When a motor's holding brake closes, six springs press a friction disc against this fixed part with 2,010 N in all. Stations run from its friction face, away from the disc.
- The disc's lining runs from 104 to 122 mm diameter and puts 40 N m on this face.
- Three spacers, 10 mm across, carry the part on a 134 mm circle, 120° apart. One M5 screw goes through each and tightens from the far side.
- A splined hub of 48 mm turns in the middle and reaches 2 mm past the friction face.
- The housing is 156 mm inside. Its end wall is 8.1 mm from the friction face, and 5.6 mm at four pads on a 120 mm circle.
- Dry, with lining dust. The face must be flat, and must not rust to the lining.
- 3,000 a year.

The part is a flat ring on three supports. It is laser cut from S235 plate, drilled and countersunk in a jig, and its friction face is ground flat. It is left bare, so that no coating builds up on that face; whether it can rust to the lining is to be tested.

The outside is 150 mm, so that metal surrounds the screws. The 76 mm bore clears the hub and leaves a ring 37 mm wide, which helps it span the supports.

It is 4.7 mm thick, 0.9 mm short of the housing's pads. Taken as a clamped beam of 116 mm between spacers, with a third of the load in its middle, the ring sees 670 x 116/8 = 9,700 N mm, or about 70 MPa.

No socket head fits behind it, so the M5 screws are countersunk flush. The disc's drag, 40/0.067 = 600 N, is shared by three of them.

The part in CadQuery (millimetres):

```python
"""Brake plate."""

from math import cos, radians, sin
import cadquery as cq

CLEARANCE = {3: 3.4, 4: 4.5, 5: 5.5, 6: 6.6, 8: 9.0, 10: 11.0}
SPACER_CIRCLE = 134
SPACER_ANGLE = 105
PLATE_THICK = 4.7
PLATE = 150
PLATE_BORE = 76


def ring_of(circle, count, first):
    """Points evenly round a circle of that diameter, the first at that angle."""
    turns = [radians(first + k * 360 / count) for k in range(count)]
    return [(circle / 2 * cos(t), circle / 2 * sin(t)) for t in turns]


SPACERS = ring_of(SPACER_CIRCLE, 3, SPACER_ANGLE)
COUNTERSINK = 11.2  # ISO 10642 M5

plate = (
    cq.Workplane("XY")
    .circle(PLATE / 2)
    .circle(PLATE_BORE / 2)
    .extrude(PLATE_THICK)
    .faces(">Z")
    .workplane(origin=(0, 0, PLATE_THICK))
    .pushPoints(SPACERS)
    .cskHole(CLEARANCE[5], COUNTERSINK, 90)
)

result = plate
```
